Each handle pivot of a toggle clamp needs a permanent pin; with two per clamp, that is 40,000 a year.
- It joins two outer steel plates, each 3 mm thick, and must hold their inner faces 12.8 mm apart.
- Between them sits a hardened sleeve, 12.4 mm long with a 6.00 mm bore, that turns on the pin.
- The pin must not turn in either plate. Their holes can be sized to suit, up to 6 mm.
- Load across the pin: 3.7 kN, shared by the two plates.
- It goes in from one side, and closing the joint must not pinch the sleeve. There is no time for shims.
- The whole clamp is 30 mm wide at most.

The risk is a joint that binds once it is riveted, so the pin itself sets the gap. Its journal is 12.8 mm long and ends in a shoulder. The far plate is clamped between that shoulder and the spread end of a 5 mm tenon. The 12.4 mm sleeve then keeps 0.2 mm of play on each side, as long as the shoulder stands. Inside its chamfer it is a ring of only 5.6 mm², so the end is spread by orbital riveting to a fixed head height: too hard a squeeze would crush the ring and could swell the journal in the sleeve.

In the near plate a serrated neck, 6.1 mm over its crests, is pressed into a 6 mm hole. The pin is thus fast in both plates, and only the journal turns in the sleeve. The journal is ground to 5.97 mm, for 0.03 mm of running play.

The tenon is the smallest section: half of 3.7 kN over 19.6 mm² is 94 MPa in shear. I cold head the pin from 23MnB4 and leave it unhardened, so the tenon can be spread. Both heads are 8 mm across and 1.5 mm high, making 21.8 mm overall.

The model, in CadQuery:

```python
"""Long rivet."""

import cadquery as cq

T = 3  # cold-rolled strip, within 0.08
PLAY = 0.2  # each side of a moving piece; the rivets' shoulders keep it
GAP = 2 * (T + PLAY)  # between the two inner plates that hold the sleeve
CHEEK = GAP / 2 + T  # their outer faces
PIVOT_D, PIVOT_PLAY = 6, 0.03  # a ground journal in a honed bush
TENON_D, SHOULDER_CHAMFER = 5, 0.15  # the rivet's step through the far plate
HEAD_D, HEAD_H, HEAD_R = 8, 1.5, 0.5
KNURL_PROUD = 0.1
LEG = CHEEK + PLAY  # inner face of an outer plate
gap = 2 * LEG

result = (
    cq.Workplane("XY", origin=(0, 0, -gap / 2))
    .circle((PIVOT_D - PIVOT_PLAY) / 2)
    .extrude(gap)
    .faces("<Z")
    .edges()
    .chamfer(SHOULDER_CHAMFER)
    .faces(">Z")
    .workplane()
    .circle((PIVOT_D + KNURL_PROUD) / 2)
    .extrude(T)  # drawn plain at the crests
    .faces("<Z")
    .workplane()
    .circle(TENON_D / 2)
    .extrude(T)  # swollen to fill its hole
    .faces(">Z")
    .workplane()
    .circle(HEAD_D / 2)
    .extrude(HEAD_H)
    .faces("<Z")
    .workplane()
    .circle(HEAD_D / 2)
    .extrude(HEAD_H)  # the far one is spread from the tenon
    .faces("<Z or >Z")
    .edges()
    .fillet(HEAD_R)
)
```
